- Takes the end of a frame bolt on a racing drone, where no spanner can be held once the wiring is in.
- Sits in a 7.0 hole in a 3 mm plate of hard aluminium. Datum: the plate's top face.
- An arm root lies flat against the plate's underside, so nothing may stand out below.
- The M5 bolt comes from below and its tip ends 2 above the datum.
- It must stay put and not turn while the bolt is driven or taken out, many times over.
- Pull from a crashed arm: about 1,150 N downward, on top of the bolt's tightening.
- Wet grass; 1,600 a year.

The bolt pulls downward, so a flange on top carries the load and the shank only has to stop rotation. The flange is 10 across and 2 high, level with the bolt's tip. The shank is 7.05 over its knurl, pressed into the 7.0 hole. It is 2.7 long, which leaves 0.3 to the plate's underside, clear of the arm root.

Together they give 4.7 of M5 thread, as much as a standard full nut. A thread cut straight into the 3 mm plate would have less, in a softer metal that wears with every repair.

Stainless steel 303 turns freely, resists wet grass and is harder than the plate, so the knurl bites. The shank's lower edge has a 0.3 chamfer to start it in the hole, and the flange's top rim has the same. It is turned from bar in one piece.

The part in CadQuery (millimetres):

```python
"""Press nut. The flange stands on z = 0, the plate's top face; the shank goes down into the plate. Its knurl isn't drawn: the shank is a plain cylinder of the size over the knurl."""

import cadquery as cq

M5 = 5
EDGE_BREAK = 0.3
NUT_D = 10
NUT_H = 2
NUT_SHANK = 7.05
NUT_DEPTH = 2.7

nut = (
    cq.Workplane("XY")
    .circle(NUT_D / 2)
    .extrude(NUT_H)
    .faces("<Z")
    .workplane()
    .circle(NUT_SHANK / 2)
    .extrude(NUT_DEPTH)
    .faces("<Z or >Z")
    .edges()
    .chamfer(EDGE_BREAK)
    .faces(">Z")
    .workplane()
    .hole(M5)
)

result = nut
```
